Two of a quadcopter's four rotors turn anticlockwise seen from above, and each needs a 10-inch propeller of 4.5 inch pitch that pilots replace often, so 6,000 a year go on new craft alone. It sits on a flat 15 mm seat around a 5 mm shaft that stands 15.5 mm above the seat, and an M5 locknut 6.2 mm tall with an 11 mm flange clamps it. Thrust peaks near 30 N at 0.58 N m, the unloaded motor can reach 22,700 rpm on a full battery, and tips will strike grass.

A part that breaks often has to be cheap and tough, which points to injection-moulded polycarbonate, filled from the hub. Three blades share the thrust within the fixed 254 mm diameter.

Spin loads the root most. A blade of about 4 g, centred 54 mm out, pulls with some 1,220 N at 22,700 rpm. Just outside the hub the blade is 11.8 mm wide and 4.2 mm thick, about 34 mm² of section, so it sees about 36 MPa. It swells into the hub to avoid a sharp corner. From there the blade thins to 1.1 mm at the tip, and the trailing edge keeps a 0.4 mm land so that it fills in the mould.

The blade follows the true 114 mm pitch from about 34 mm radius outward. Further in, its angle is held to 28 degrees or less. The hub is 8 mm tall, which leaves 7.5 mm of shaft for the nut. Three pockets below keep its walls even, with a 3.5 mm rib behind each blade.

CAD program (CadQuery, mm):

```python
"""Propeller CCW."""

import math
import cadquery as cq

PROP_R, PROP_PITCH, BLADES = 127, 114, 3
HUB_D, HUB_H, HUB_BORE = 19, 8, 5.1
HUB_POCKETS, HUB_POCKET_R, HUB_POCKET_H, HUB_RIB = BLADES, (4.6, 7), 5.5, 3.5  # a rib stands behind each blade
BLADE_ROOT = (4, 5.6, -6.2, 4.2, 19, 3.5)
BLADE = [(13, 7.2, -7.7, 4.2, 22, 3.6), (20, 9.2, -9.3, 3.8, 26, 3.6), (30, 10.6, -10.6, 3.3, 28, 3.4), (42, 11.1, -11.1, 2.8, 28, 3.1),
         (60, 10.6, -10.3, 2.3, 28, 2.8), (80, 9, -8.5, 1.8, 28, 2.4), (100, 7.2, -6.4, 1.45, 28, 2), (116, 5.7, -5, 1.2, 28, 1.7), (PROP_R + 1, 4.6, -4, 1.1, 28, 1.5)]
AEROFOIL = [(0, 0), (0.03, 0.44), (0.12, 0.8), (0.27, 1), (0.45, 0.96), (0.64, 0.74), (0.83, 0.39), (1, 0)]  # share of the chord, share of the thickness
CAMBER, TIP_R = 0.035, 5
ROOT_BLEND = [(-0.25, 0.85), (0.1, 0.4), (0.6, 0.12), (1.4, 0)]  # from the hub's face, swell of the section
EDGE_T = 0.4  # the trailing edge's land
DRAFT = 1


def sector(radii, count, rib, corner, z):
    """One of so many openings between two radii, with ribs between them."""
    inner, outer = radii
    a, b = [math.pi / count - math.asin(rib / 2 / r) for r in radii]
    opening = (
        cq.Workplane("XY", origin=(0, 0, z))
        .moveTo(inner * math.cos(a), -inner * math.sin(a))
        .lineTo(outer * math.cos(b), -outer * math.sin(b))
        .threePointArc((outer, 0), (outer * math.cos(b), outer * math.sin(b)))
        .lineTo(inner * math.cos(a), inner * math.sin(a))
        .threePointArc((inner, 0), (inner * math.cos(a), -inner * math.sin(a)))
        .close()
        .val()
    )
    return opening.fillet2D(corner, opening.Vertices())


def blade_lines(row, hand, swell=0):
    """Points of the upper and lower face of a blade section, from the round nose back."""
    radius, lead, trail, thick, steepest, height = row
    slope = min(PROP_PITCH / (2 * math.pi * radius), math.tan(math.radians(steepest)))
    upper, lower = [], []
    for share, full in AEROFOIL:
        y = lead + swell + (trail - lead - 2 * swell) * share
        z = height + (y - (lead + trail) / 2) * slope + CAMBER * (lead - trail) * 4 * share * (1 - share)
        half = (thick / 2 + swell) * full + (EDGE_T / 2 + swell) * share * (1 - full)
        upper.append((radius, hand * y, z + half))
        lower.append((radius, hand * y, z - half))
    return upper, lower


def blade_section(row, hand, swell=0, wrap=None):
    """Flat across the blade, or wrapped round the hub at a radius."""
    upper, lower = blade_lines(row, hand, swell)
    points = [cq.Vector(math.sqrt(wrap ** 2 - y ** 2) if wrap else x, y, z) for x, y, z in upper[::-1] + lower[1:]]
    return cq.Wire.assembleEdges([
        cq.Edge.makeSpline(points, parameters=[float(i) for i in range(len(points))]),
        cq.Edge.makeLine(points[-1], points[0]),
    ])


hand = 1

sections = [blade_section(row, hand) for row in BLADE]
blend = [blade_section(BLADE_ROOT, hand, swell, HUB_D / 2 + out) for out, swell in ROOT_BLEND]
outline = (
    cq.Workplane("XY", origin=(0, 0, -20))
    .polyline([(0, -20 * hand), (PROP_R, -20 * hand), (PROP_R, -4 * hand), (PROP_R - 1.2, 4.7 * hand), (PROP_R - 40, 12 * hand), (0, 20 * hand)])
    .close()
    .extrude(40)
    .edges("|Z")
    .edges(cq.selectors.NearestToPointSelector((PROP_R - 1.2, 4.7 * hand, 0)))
    .fillet(TIP_R)
)
root = cq.Solid.makeLoft([blade_section(BLADE_ROOT, hand), *blend, sections[0]], True)
blade = cq.Workplane(obj=cq.Solid.makeLoft(sections)).intersect(outline).union(cq.Workplane(obj=root))

pocket = cq.Workplane(obj=cq.Solid.makeLoft([
    sector((HUB_POCKET_R[0] + draft, HUB_POCKET_R[1] - draft), HUB_POCKETS, HUB_RIB + 2 * draft, 0.6, z)
    for z, draft in ((0, 0), (HUB_POCKET_H, 0.1))
]))

propeller = cq.Workplane("XY").circle(HUB_D / 2).extrude(HUB_H, taper=DRAFT)
for i in range(BLADES):
    propeller = propeller.union(blade.rotate((0, 0, 0), (0, 0, 1), i * 360 / BLADES))
for i in range(HUB_POCKETS):
    propeller = propeller.cut(pocket.rotate((0, 0, 0), (0, 0, 1), (2 * i + 1) * 180 / HUB_POCKETS))
propeller = propeller.cut(cq.Workplane("XY").circle(HUB_BORE / 2).extrude(HUB_H))

result = propeller
```
